- Joins a drone's landing leg to its frame.
- Datum: the point where the leg's axis meets the underside of the frame plate. The leg is a 20 mm tube that runs outward and down, 19.5 degrees from upright.
- Four M3 x 12 screws come down through the 5 mm foot of a brace and the 2 mm plate, 9.5 mm inboard and outboard of the datum and 13 mm fore and aft.
- A plastic floor 1.5 mm thick lies under the plate. Its opening is 35.5 mm across the aircraft, centred 1.2 mm inboard, and 35 mm fore and aft.
- A hard landing pushes up with 147 N at the skid, 109 mm outboard of the datum and 307 mm below it.
- A bent leg must be replaceable with a hex key, leaving the socket in place.
- Grass, mud and rain. 400 a year.

The landing tips the block about its outboard edge, 15 mm from the datum, with 147 N x 0.094 m = 13.8 N·m. The inboard screws are about 24 mm from that edge, so those two carry some 285 N each. The threads are 7.5 mm deep and the screws reach 5 mm into them, which in 6061-T6 holds that.

The socket is milled from solid, with the slanted top face cut last on an angle plate. The block is 34 mm long fore and aft and fits the floor's opening.

Below it a sleeve 23 mm across takes the tube in a 20.1 mm bore over 53 mm, a long grip for a bending load. A 2 mm slit on the inboard side lets two M3 screws clamp it, so the tube comes out without disturbing the frame screws. The screws sit in two ears, 22 and 41 mm down the leg. Between them the rib is cut away to save weight. A 0.5 mm chamfer leads the tube in.

The model, in build123d:

```python
"""Leg socket. z runs up the leg from where its axis meets the frame plate; x points outward."""

import math
from build123d import *

CLEAR_M3 = 3.4
TUBE_PLAY = 0.1
SPLAY = 19.5
LEG_D = 20
LEG_BLOCK, LEG_BLOCK_W, LEG_BLOCK_H = (-17, 14), 34, 11
LEG_SLEEVE_R, LEG_SOCKET_L, LEG_SEAT = 11.5, 62, 9
EARS, EAR_X, EAR_R, EAR_W, LEG_SLIT = (-22, -41), -15.5, 4, 12, 2
LEG_SCREWS = [(sx * 9.5, sy * 13) for sx in (1, -1) for sy in (1, -1)]
CUT = Mode.SUBTRACT


def level(z):
    return Plane.XY.offset(z)


def side(y=0):
    """The plane at y, drawn in x and z; it extrudes toward -y."""
    return Plane.XZ.offset(-y)


def across(x=0):
    """The plane at x, drawn in y and z; it extrudes toward +x."""
    return Plane.YZ.offset(x)


def outline(points, plane=Plane.XY, radius=0):
    """A polygon. A third number at a corner is its radius."""
    corners = [(*p, radius)[:3] for p in points]
    if sum(a[0] * b[1] - a[1] * b[0] for a, b in zip(corners, corners[1:] + corners[:1])) < 0:
        corners.reverse()
    with BuildSketch(plane) as sketch:
        Polygon(*[c[:2] for c in corners], align=None)
        for x, y, r in corners:
            if r:
                fillet(sketch.vertices().sort_by_distance((x, y, 0))[0], r)
    return sketch.sketch


def discs(d, points=((0, 0),), plane=Plane.XY):
    with BuildSketch(plane) as sketch:
        with Locations(*points):
            Circle(d / 2)
    return sketch.sketch


def panes(w, h, points=((0, 0),), plane=Plane.XY, radius=0):
    with BuildSketch(plane) as sketch:
        with Locations(*points):
            RectangleRounded(w, h, radius) if radius else Rectangle(w, h)
    return sketch.sketch


def slots(length, w, points, plane=Plane.XY, angle=0):
    with BuildSketch(plane) as sketch:
        with Locations(*points):
            SlotOverall(length, w, rotation=angle)
    return sketch.sketch


LEG_TOP = Plane((0, 0, 0), (math.cos(math.radians(SPLAY)), 0, -math.sin(math.radians(SPLAY))), (math.sin(math.radians(SPLAY)), 0, math.cos(math.radians(SPLAY))))
EAR_ROOT, SLIT_END = -12, -15


def leg_section(z):
    with BuildSketch(level(z)) as sketch:
        Circle(LEG_SLEEVE_R)
        Rectangle(EAR_R - EAR_X, EAR_W, align=(Align.MAX, Align.CENTER))
        fillet(sketch.vertices().filter_by(lambda v: -11 < v.X < -8), 6.5)
    return sketch.sketch


def ear_profile():
    """The socket from the side: all that stays of the rib are the two ears."""
    points = [(20, 10), (-25, 10), (-25, -LEG_BLOCK_H), (EAR_ROOT, -LEG_BLOCK_H, 3.2)]
    for z in EARS:
        points += [(EAR_ROOT, z + EAR_R, 3.2), (EAR_X - EAR_R, z + EAR_R, EAR_R - 0.1), (EAR_X - EAR_R, z - EAR_R, EAR_R - 0.1), (EAR_ROOT, z - EAR_R, 3.2)]
    return outline(points + [(EAR_ROOT, -LEG_SOCKET_L), (20, -LEG_SOCKET_L)], side())


with BuildPart() as socket:
    extrude(panes(LEG_BLOCK[1] - LEG_BLOCK[0], LEG_BLOCK_W, [(sum(LEG_BLOCK) / 2, 0)], level(-LEG_BLOCK_H), 5), 20)
    extrude(leg_section(-LEG_BLOCK_H), LEG_BLOCK_H - LEG_SOCKET_L)
    split(bisect_by=LEG_TOP, keep=Keep.BOTTOM)
    extrude(ear_profile(), LEG_BLOCK_W, both=True, mode=Mode.INTERSECT)
    bore = (LEG_D + TUBE_PLAY) / 2
    revolve(outline([(0, 10), (8, 10), (8, -LEG_SEAT), (bore, -LEG_SEAT), (bore, 0.5 - LEG_SOCKET_L), (bore + 0.5, -LEG_SOCKET_L), (0, -LEG_SOCKET_L)], side()), mode=CUT)
    extrude(slots(100, LEG_SLIT, [(0, SLIT_END - 50)], across(-9), 90), -15, mode=CUT)
    ears = [(EAR_X, z) for z in EARS]
    extrude(discs(3, ears, side()), EAR_W, both=True, mode=CUT)
    extrude(discs(CLEAR_M3, ears, side()), EAR_W, mode=CUT)
    extrude(discs(6, ears, side(0.5 - EAR_W / 2)), 10, mode=CUT)
    extrude(discs(3, LEG_SCREWS, LEG_TOP), -7.5, mode=CUT)
    extrude(discs(2.5, LEG_SCREWS, LEG_TOP), -9.5, mode=CUT)

result = socket.part
```
